Students need a place to clip a USB lead, 3.4 mm thick, at the front rim of a small robot's deck, pushing it in from outside and pulling it out by hand, many times over. The clip stands on a 5 mm deck over a 2.6 mm hole for a 2.2 x 9.5 mm tapping screw, 4.4 mm behind the rim, where the deck's top has a groove 2 mm wide, 6.5 mm long and 1.2 mm deep, lying across the direction in which the lead goes in. A plug may pass 15.5 mm above the deck, and a socket's face stands 9.5 mm behind the hole; ten clips a year are enough.

Repeated opening by hand asks for a spring that does not snap, so the clip is PA12. It is powder printed on its side, which puts the whole spring profile in one layer plane.

The lower jaw is stiff, 2.6 mm thick at its root, and reaches 11.5 mm forward, past the rim. The upper jaw is a 1.3 mm spring that curls round a 4.6 mm eye, where the lead lies loosely. At the throat the jaws stand 1.7 mm apart, half the lead's thickness. The spring therefore opens 1.7 mm for the lead, and if it is squeezed shut it meets the lower jaw after the same 1.7 mm.

A tapping screw from below holds the stem, and a 1.6 mm tongue in the groove stops it from turning. The top, at 13.3 mm, stays below the plug.

CAD program (FreeCAD, mm):

```python
"""Cable clip. The upper jaw is a spring: it opens for a lead no further than it shuts on the lower jaw, which is stiff."""

import math
import FreeCAD as App
import Part
from FreeCAD import Vector

TAPPER_CLEAR = 2.6
TAPPER_PILOT = 1.7
PRINT_PLAY = 0.4  # across, where a piece goes into a printed one
USB_LEAD_D = 3.4
CLIP_W, CLIP_TONGUE, CLIP_PILOT_DEPTH = 6.5, (1.6, 1), 6.2  # the tongue keeps it from turning on its screw


def point(x, z):
    return Vector(x, 0, z)


def polar(radius, angle):
    return point(radius * math.cos(math.radians(angle)), radius * math.sin(math.radians(angle)))


def rod(d, z0, z1):
    """Upright cylinder from z0 to z1."""
    return Part.makeCylinder(d / 2, z1 - z0, Vector(0, 0, z0))


stem, flare, reach, jaw, tip, eye, spring = 2.3, 3, 11.5, 7.4, 1.2, 2.3, 1.3
root = 2.6  # thickness of the lower jaw at the stem
centre, throat, mouth = point(0, jaw + eye), point(7, jaw + USB_LEAD_D / 2), point(reach - 0.3, jaw + 2.8)
inner = centre + polar(eye, 65)
outer = centre + polar(eye + spring, 65)
back = centre + polar(eye + spring, 180 + math.degrees(math.acos(stem / (eye + spring))))

lower = Part.makePolygon([
    back, point(-stem, 1.5), point(-flare, 0), point(flare, 0), point(stem, 1.5),
    point(stem, jaw - root), point(reach, jaw - tip), point(reach, jaw), point(0, jaw),
])
eye_arc = Part.Arc(point(0, jaw), centre + point(-eye, 0), inner).toShape()
upper = Part.makePolygon([
    inner, throat, mouth, mouth + polar(spring, 105), throat + point(0.1, spring + 0.1), outer,
])
spring_arc = Part.Arc(outer, centre + point(-eye - spring, 0), back).toShape()
profile = Part.Face(Part.Wire(lower.Edges + [eye_arc] + upper.Edges + [spring_arc]))
clip = profile.translated(Vector(0, -CLIP_W / 2, 0)).extrude(Vector(0, CLIP_W, 0))

tongue_l = CLIP_W - PRINT_PLAY
tongue = Part.makeBox(CLIP_TONGUE[0], tongue_l, CLIP_TONGUE[1], Vector(-CLIP_TONGUE[0] / 2, -tongue_l / 2, -CLIP_TONGUE[1]))
tongue = tongue.makeChamfer(0.3, [e for e in tongue.Edges if abs(e.CenterOfMass.z + CLIP_TONGUE[1]) < 1e-4])
clip = clip.fuse(tongue).removeSplitter()
clip = clip.cut(rod(TAPPER_CLEAR, -CLIP_TONGUE[1], 0))
clip = clip.cut(rod(TAPPER_PILOT, 0, CLIP_PILOT_DEPTH))

result = clip.removeSplitter()
Part.show(result)
```
